- The driven disc of a centrifugal fan wheel: takes torque from the motor and holds six blades.
- Datum: the motor ring's seat face, and the axis.
- Motor ring: 184 mm across, 5 mm thick, with a 145.9 mm spigot 2 mm high. M5 threads on an 82 mm radius at 30, 90, 165, 210, 270 and 330 degrees.
- Blades: 2 mm aluminium, curved to 210 mm radius, 60 degrees apart, feet from 130 to 222 mm radius. Each has four tabs 16 mm long, at radii of 135, 158, 185 and 212 mm. The outer three lag the first by 21.9, 40.1 and 55.7 degrees.
- Push-on balance clips for a 2 mm edge, 7 mm deep, as far out as possible.
- 1,550 rpm, anticlockwise seen from the motor, as the angles are counted: each blade pulls outward with about 600 N, half of it here. 5.4 N m.
- Must pass a 510 mm door. The tumbling barrel takes 300 mm. 20,000 a year.

The blades are welded in, so the plate is a weldable aluminium too: 5052, 2 mm thick, soft enough to draw. It is blanked, drawn and then pierced, since slots made earlier would be pulled out of shape.

The middle is dished by 6 mm and takes in the 5 mm motor ring. The 146 mm bore sits on the spigot with 0.1 mm of play, and six 5.5 mm holes pass the screws.

Outside the dish the plate is flat where the blades stand. Each tab has a slot of 18 x 2.8 mm, which gives a 16 x 2 mm tab room to enter and the weld room to fill.

The edge is turned up by 7 mm at 454 mm diameter. It stiffens the disc and gives the balance clips their 2 mm edge at the largest radius. The plate won't go in the tumbling barrel, so a router breaks the rim's edges by 0.3 mm.

The part in FreeCAD (millimetres):

```python
"""Back plate. z = 0 is the outer flat's face on the motor's side, and +z points to the motor; the motor ring's seat face is at z = -6."""

import math
import FreeCAD as App
import Part
from FreeCAD import Vector

wheel_r, sheet, lip = 227, 2, 7
edge_break = 0.3  # on the turned-up rim
dish_r, dish_depth, dish_slope = 114.5, 6, 7.5
blades, blade_phase, blade_lean = 6, 51, 5
blade_centre, blade_r = (-57, -76), 210
tab_angles = (-24.75, -8.25, 8.25, 24.75)
slot_size = (18, 2.8, 0.8)
bolt_r = 82
wheel_screws = 6
wheel_bore = 146
index_angle = 15


def polar(r, angle):
    return r * math.cos(math.radians(angle)), r * math.sin(math.radians(angle))


wheel_holes = [polar(bolt_r, (k + 0.5) * 360 / wheel_screws + index_angle * (k == 2)) for k in range(wheel_screws)]


def outline(*corners):
    """A closed outline; a third number rounds that corner."""
    points = [Vector(c[0], c[1], 0) for c in corners]
    edges, ends = [], []
    for corner, at, last, following in zip(corners, points, points[-1:] + points[:-1], points[1:] + points[:1]):
        start = end = at
        if len(corner) == 3:
            radius = corner[2]
            back, ahead = (last - at).normalize(), (following - at).normalize()
            half = back.getAngle(ahead) / 2
            start = at + back * (radius / math.tan(half))
            end = at + ahead * (radius / math.tan(half))
            middle = at + (back + ahead).normalize() * (radius / math.sin(half) - radius)
            edges.append(Part.Arc(start, middle, end).toShape())
        ends.append((start, end))
    for a, b in zip(ends, ends[1:] + ends[:1]):
        edges.append(Part.LineSegment(a[1], b[0]).toShape())
    return Part.Face(Part.Wire(Part.sortEdges(edges)[0]))


def turned(*corners):
    """An outline of (r, z), revolved about z."""
    profile = outline(*corners).rotated(Vector(0, 0, 0), Vector(1, 0, 0), 90)
    return profile.revolve(Vector(0, 0, 0), Vector(0, 0, 1), 360)


def far_side(line, thick):
    """The other face of a sheet that lies to the right of a line of corners."""
    ways = [Vector(b[0] - a[0], b[1] - a[1], 0).normalize() for a, b in zip(line, line[1:])]
    corners = []
    for corner, a, b in zip(line, ways[:1] + ways, ways + ways[-1:]):
        at = Vector(corner[0], corner[1], 0) + (a + b).cross(Vector(0, 0, thick)) / (1 + a.dot(b))
        corners.append((at.x, at.y, *(r + thick * math.copysign(1, a.cross(b).z) for r in corner[2:])))
    return corners


def pressed(line, thick):
    return turned(*line, *far_side(line, thick)[::-1])


def turn(angle):
    return App.Rotation(Vector(0, 0, 1), angle)


back_line = [(wheel_bore / 2, -dish_depth), (dish_r, -dish_depth, 5), (dish_r + dish_slope, 0, 7), (wheel_r - sheet, 0, 3), (wheel_r - sheet, lip)]
blade_places = [App.Placement(Vector(0, 0, 0), turn(blade_phase + k * 360 / blades)) for k in range(blades)]


def on_blade(angle):
    """A place on the blade's arc, with x along the arc, toward the trailing edge."""
    x, y = polar(blade_r, angle)
    x /= math.cos(math.radians(blade_lean))
    return App.Placement(Vector(blade_centre[0] + x, blade_centre[1] + y, 0), turn(angle - 90))


def back_slots():
    return [place * on_blade(a) for place in blade_places for a in tab_angles]


plate = pressed(back_line, sheet)
rims = [e for e in plate.Edges if abs(e.CenterOfMass.z - lip) < 0.01]
plate = plate.makeChamfer(edge_break, rims)

# the cutters pass right through the sheet
low = -dish_depth - 2 * sheet
height = lip - low
length, width, corner_r = slot_size
slot = outline(
    (-length / 2, -width / 2, corner_r),
    (length / 2, -width / 2, corner_r),
    (length / 2, width / 2, corner_r),
    (-length / 2, width / 2, corner_r),
).extrude(Vector(0, 0, height)).translated(Vector(0, 0, low))
cutters = [slot.transformed(place.toMatrix()) for place in back_slots()]
cutters += [Part.makeCylinder(5.5 / 2, height, Vector(x, y, low)) for x, y in wheel_holes]

result = plate.cut(cutters)
Part.show(result)
```
